- Joins the two drive levers of a circuit breaker and throws its toggle shut by pushing on a roller.
- Distances count sideways from the middle, in mm. The levers lie from 20 to 26 on each side, with 6 mm holes 37 from their pivot. Cams turn from 28.5 outward.
- The roller is 10 in diameter and 8.5 long, in the middle. Links beside it, from 4.5 to 7.5, pass round the pin in hollows of 5.7 radius when the toggle folds.
- With the breaker closed, the roller's axis lies 13.6 from the pin's. Rubber buffers then let the pin come an estimated 2.5 nearer, and it must not touch.
- A return spring of 0.9 wire hooks on at 13.5 on each side.
- Load: 40 N m on the levers, pushing along a line 32 from their pivot, gives 40 / 0.032 = 1.25 kN on the roller, as a knock, 8,000 times.
- Dry indoor air; 20,000 a year.

The middle of this pin strikes a roller while its ends hold two levers together, so it is stepped. It is turned from 16MnCr5, case-hardened against the knocks, ground on its fits and zinc plated.

The barrel is 12 in diameter and 8 wide, and runs between the links with 0.5 to spare on each side. It stops 2.6 from the roller, barely more than the estimated 2.5 that the buffers allow, so this is to be tested. Beside the barrel the pin drops to 8, because 12 would not enter the links' hollows, which are 11.4 across. The shoulders there have a 0.5 radius.

The ends are 6.03, pressed into the 6 mm holes and flush outside, clear of the cams. Their shoulders set the levers 40 apart.

Grooves 2 wide and 6 in diameter hold the springs' loops. They are the weakest section: 625 N x 10.5 mm on a 6 mm round gives about 310 N/mm² under a steady push. A knock at least doubles that, to 620, and sharp corners would raise it there about threefold, to some 1,900 N/mm²: the hard case might crack within the 8,000 knocks. So the grooves' corners have a 0.5 radius too. It lowers the peak to about twice 620, or 1,240 N/mm², which the case would bear for that life, and leaves a floor 1 wide for the 0.9 wire. But doubling is the least that a knock does, and how hard this one is isn't known: pins must be run through 8,000 closings in the breaker and checked for cracks before the pin is released.

CAD program (build123d, mm):

```python
"""Drive pin."""

from build123d import *

TIGHT = 0.03  # a pressed end is so much over its hole
ROOT = 0.5  # radius at the barrel's shoulders and in the corners of the spring grooves, where the knocks might crack a sharp one
TRIP_T = 8
RESET_X = 13.5
LEVER_X = 20
LEVER_T = 6
PIN_D = 8
STUD_D = 6
BARREL_D = 12


def profile(*corners):
    """A polygon through (u, v) or, with a rounded corner, (u, v, radius)."""
    points = [c[:2] for c in corners]
    turn = sum(a[0] * b[1] - a[1] * b[0] for a, b in zip(points, points[1:] + points[:1]))
    with BuildSketch() as sketch:
        Polygon(*(points if turn > 0 else points[::-1]), align=None)
        for u, v, radius in (c for c in corners if len(c) == 3):
            fillet(sketch.vertices().sort_by_distance((u, v, 0))[0], radius)
    return sketch.sketch


def stepped(start, *steps, bore=0, edge=0.3, roots=()):
    """Half the section of a round piece about z: from start, each step is (diameter, z where it ends); both ends are chamfered, and the shoulders at roots are rounded."""
    corners, z = [], start
    for diameter, end in steps:
        corners += [(diameter / 2, z), (diameter / 2, end)]
        z = end
    for at in roots:
        inner = min(corner for corner in corners if corner[1] == at)
        corners[corners.index(inner)] = (*inner, ROOT)
    if edge:
        corners = [(corners[0][0] - edge, start), (corners[0][0], start + edge), *corners[1:-1], (corners[-1][0], z - edge), (corners[-1][0] - edge, z)]
    return Plane.XZ * profile((bore / 2, start), *corners, (bore / 2, z))


def grooved(diameter, end, *grooves):
    """The steps of a pin up to end, with grooves (diameter, from, wide) in rising order."""
    return [step for floor, at, wide in grooves for step in ((diameter, at), (floor, at + wide))] + [(diameter, end)]


with BuildPart() as pin:
    revolve(stepped(-LEVER_X - LEVER_T, (STUD_D + TIGHT, -LEVER_X), *grooved(PIN_D, -TRIP_T / 2, (6, -RESET_X - 1, 2)), (BARREL_D, TRIP_T / 2),
                    *grooved(PIN_D, LEVER_X, (6, RESET_X - 1, 2)), (STUD_D + TIGHT, LEVER_X + LEVER_T),                     roots=(-RESET_X - 1, 1 - RESET_X, -TRIP_T / 2, TRIP_T / 2, RESET_X - 1, RESET_X + 1)), Axis.Z)

result = pin.part
```
